- The rim of the filling hole on a scrubber's clean-water tank. It holds the cap, which users pull off and press on several times a day.
- Tank: HDPE, 5 mm wall, with an 83 mm round hole in a flat face. That face is the datum.
- Cap seat: 2.8 mm above the datum.
- Cap plug: up to 77.7 mm in diameter, reaching 8 mm below the datum.
- Cap's snap edge: 120.2 mm inside diameter, 3 mm above the datum. Over it the cap opens to 121.1 mm, with its roof at 8.5 mm. Under it the cap's skirt opens to 121.8 mm and ends 0.3 mm above the datum.
- The joint to the tank must be watertight and permanent, and stand knocks from buckets.
- Water and detergent. 4,000 needed a year.

A permanent, watertight joint to an HDPE tank is best a weld, and HDPE welds to itself. Everything here is round, so the neck can be spun against the tank's face. Injection moulding gives the snap edge its accuracy.

A short collar, 82.6 to 82.8 mm across, centres the neck in the 83 mm hole and reaches 6 mm down, just past the 5 mm wall. Its 78 mm bore clears the cap's plug. The flange is 2.8 mm thick, which puts the cap's seat where it belongs, and lies on the tank out to 119 mm, which steadies it against knocks.

At its edge a thin rim rises to 6.8 mm. A bead on it is 120.9 mm across, so the cap's edge must stretch by 0.7 mm to pass. The rim stays 1.7 mm below the cap's roof.

A flange that is flat underneath has nothing to spare for melting: the cap's seat sinks with the weld, and after 0.3 mm the cap's skirt meets the tank. So a weld ring from 100 to 108 mm across stands 0.8 mm proud of the underside, and melts until the flange lies on the tank. A groove 2 mm wide and 1 mm deep on each side takes the melt: in section the two hold about 4 mm², and the ring yields about 3 mm². Over them the flange is still 1.8 mm thick.

The spinning tool finds no hold on a smooth neck, so it drives this one by six ribs, 3 mm wide, on the inside of the rim. They reach in to 110 mm across and up to 5.8 mm above the datum, and so stay 2.7 mm below the cap's roof.

The part in OpenSCAD (millimetres):

```openscad
// Fill neck. Spin-welded round the filling hole.

$fn = 180;

FILL_D = 100;
FILL_BORE = 78;
FILL_HOLE = 83;

r = FILL_D / 2;
bore = FILL_BORE / 2;

// The weld ring melts until the flange lies on the tank; the groove on each side takes the melt
weld_ring = [
    [r - 2, 0], [r - 1.9, 1], [r, 1], [r + 0.1, -0.8],
    [r + 3.9, -0.8], [r + 4, 1], [r + 5.9, 1], [r + 6, 0]
];

// 3 wide, for the spinning tool
module drive_rib() {
    rotate_extrude(angle = 3.1)
        polygon([[r + 5, 2], [r + 8, 2], [r + 8, 5.8], [r + 5.1, 5.8]]);
}

module neck() {
    rotate_extrude()
        polygon(concat(
            [[bore - 0.04, -6], [FILL_HOLE / 2 - 0.2, -6], [FILL_HOLE / 2 - 0.1, 0]],
            weld_ring,
            [[r + 9.7, 0], [r + 9.8, 2.6], [r + 10.45, 4],
             [r + 10.4, 5.8], [r + 9.6, 6.8], [r + 7.4, 6.8], [r + 7.2, 2.8],
             [bore + 0.6, 2.8], [bore + 0.05, 2.2]]
        ));
    for (angle = [30:60:330])
        rotate([0, 0, angle]) drive_rib();
}

neck();
```
